Cables for a robot's wrist run through the middle of the forearm's roll drive, whose inner shaft spins at 3,100 rpm. They need a guard between them and everything that spins.

Measured from the outer face of the forearm's hub, going inward:

- 0 to 7 mm: the hub, with a 27 mm hole. The guard is carried here and turns with it.
- 7 to 9 mm: free space, 35.9 mm across.
- 9 to 73.5 mm: the spinning shaft and pulley, bore 29 mm.
- up to 76.5 mm: spinning screw heads, 30 mm across inside.
- 81 to 85.8 mm: a fixed plate with a 34 mm hole, whose edge the cables mustn't touch.

The bundle is about 7 mm thick and twists by up to 190° each way. The guard goes in from the hub's outer face before the forearm's tube is fitted, and the room there is 66 mm across. It's a dry place. One per arm, 1,000 a year.

Acetal is slippery, doesn't conduct and springs enough to snap in, so the guard needs no screws. At 1,000 a year a plain round part is turned from bar, without a mould.

- **Hold:** a 33 mm head rests on the hub's face. Behind the hub a 27.7 mm barb catches, 7.2 mm from the head. Pushing it through the 27 mm hole squeezes it by 0.7 mm, or 2.5%, once. The ring is closed and nearly 3 mm thick, so this takes a few kilonewtons, far more than a hand's push: press the guard into the hub on the bench, before the hub is screwed to the drive, and look whether the barb has come through whole. A 2.4 mm taper leads it in.
- **Fit:** the part inside the hub is 27.08 mm, slightly tight, so the pipe doesn't rattle.
- **Clearance:** beyond the barb's taper it is 26.4 mm across, 1.3 mm clear of the spinning bore all round. The taper itself reaches 1.2 mm into that bore, and is 1 mm clear at its mouth.
- **Length:** it ends at 89 mm, 3 mm past the fixed plate.
- **Bore:** 22 mm leaves the bundle free to twist, and both mouths are flared so that no edge chafes it.

The part in FreeCAD (millimetres):

```python
"""Roll pipe. The hub's outer face lies at z = 28, and inward is -z."""

import FreeCAD as App
import Part
from FreeCAD import Vector

TUBE_ROOT = -160
REDUCER_HEIGHT = 21
SEAT = -132  # where the reducer's flange lies along its axis
ROLL_PIPE = 27
ROLL_PLATE_X = -79


def turned(profile):
    """Revolves a closed profile of (diameter, place) about the z axis."""
    points = [Vector(d / 2, 0, t) for d, t in profile]
    section = Part.Face(Part.makePolygon(points + points[:1]))
    return section.revolve(Vector(0, 0, 0), Vector(0, 0, 1), 360)


def eased(profile, size=0.5):
    """A turned profile with a chamfer on each square outside corner."""
    points = [Vector(d / 2, t, 0) for d, t in profile]
    sense = sum(p.cross(q).z for p, q in zip(points, points[1:] + points[:1]))
    out = []
    for k, p in enumerate(points):
        a, b = p - points[k - 1], points[(k + 1) % len(points)] - p
        c = min(size, 0.3 * a.Length, 0.3 * b.Length)
        square_corner = p.x > 0 and abs(a.dot(b)) < 1e-9 and a.cross(b).z * sense > 0 and c >= 0.2
        out += [p - a * (c / a.Length), p + b * (c / b.Length)] if square_corner else [p]
    return [(2 * p.x, p.y) for p in out]


BARB_D, BARB_Z = ROLL_PIPE + 0.7, REDUCER_HEIGHT - 0.2  # the roll pipe snaps in behind the hub

face, end = SEAT - TUBE_ROOT, SEAT - ROLL_PLATE_X - 8
pipe = turned(eased([(26, face + 3), (33, face + 3), (33, face), (ROLL_PIPE + 0.08, face), (ROLL_PIPE + 0.08, BARB_Z), (BARB_D, BARB_Z),
                     (BARB_D, BARB_Z - 0.6), (ROLL_PIPE - 0.6, BARB_Z - 3), (ROLL_PIPE - 0.6, end), (24, end), (22, end + 2), (22, face)]))

result = pipe
Part.show(result)
```
